- The outer cover of a push handle, gripped by hand and sometimes touched by a car's painted hardtop.
- It goes over a foam tube, 26 mm in diameter and 623 mm long, centred on a steel bar.
- The bar is bolted across the backs of two uprights, with 667 mm clear between their inner faces; the foam reaches 9 mm into that gap. The cover should hide the bar over that whole length.
- It is pushed on from one end before the bar is fitted, past a flattened bar end 24 mm wide.
- It must not creep along the bar in use.
- Garage damp and dirty hands.
- One in each stand: 3,000 a year.

Cloth gives a dry grip and is soft against paint, and 0.5 mm is thick enough over foam. The piece is die cut as a rectangle about 96 mm wide, rolled into a tube and closed with a lapped seam. The lap covers 40 degrees, about 10 mm, which leaves room for the stitching.

Its bore is 26 mm: snug on the foam, and still wide enough to pass the 24 mm bar end.

The length is 666.8 mm, just short of the gap between the uprights. Once the bar is bolted up, the uprights themselves stop the cover from creeping, so it needs no glue or drawstring. It runs about 22 mm past the foam at each end and hides the bare steel there.

CAD program (FreeCAD, mm):

```python
"""Sleeve."""

import FreeCAD as App
import Part
from FreeCAD import Vector

TUBE_W = 35
BAR_L = 737
TRACK = BAR_L - TUBE_W
CLOTH_T, SLEEVE_L = 0.5, TRACK - TUBE_W - 0.2  # the sleeve fills the span between the uprights
FOAM_D = 26
SLEEVE_LAP = 40  # degrees, the seam at the back

SLEEVE_R = (FOAM_D + CLOTH_T) / 2
# angle and radius of each bend, with a straight of CLOTH_T before each and after the last
SLEEVE = [(180, SLEEVE_R), (180, SLEEVE_R + 0.6 * CLOTH_T), (SLEEVE_LAP, SLEEVE_R + 1.2 * CLOTH_T)]


def section():
    """The cloth's cross-section, square to a path that sets out along x."""
    y, z = SLEEVE_L / 2, CLOTH_T / 2
    corners = [Vector(0, -y, -z), Vector(0, y, -z), Vector(0, y, z), Vector(0, -y, z)]
    return Part.Face(Part.makePolygon(corners + corners[:1]))


def placed(shape, placement):
    """A copy of the shape at the placement."""
    shape = shape.copy()
    shape.Placement = placement
    return shape


straight = section().extrude(Vector(CLOTH_T, 0, 0))

at, pieces = App.Placement(), []
for angle, radius in SLEEVE:
    pieces.append(placed(straight, at))
    at = at * App.Placement(Vector(CLOTH_T, 0, 0), App.Rotation())

    centre = Vector(0, 0, radius)
    bend = section().revolve(centre, Vector(0, -1, 0), angle)
    pieces.append(placed(bend, at))
    at = at * App.Placement(Vector(0, 0, 0), App.Rotation(Vector(0, 1, 0), -angle), centre)

pieces.append(placed(straight, at))

result = pieces[0].multiFuse(pieces[1:])
Part.show(result)
```
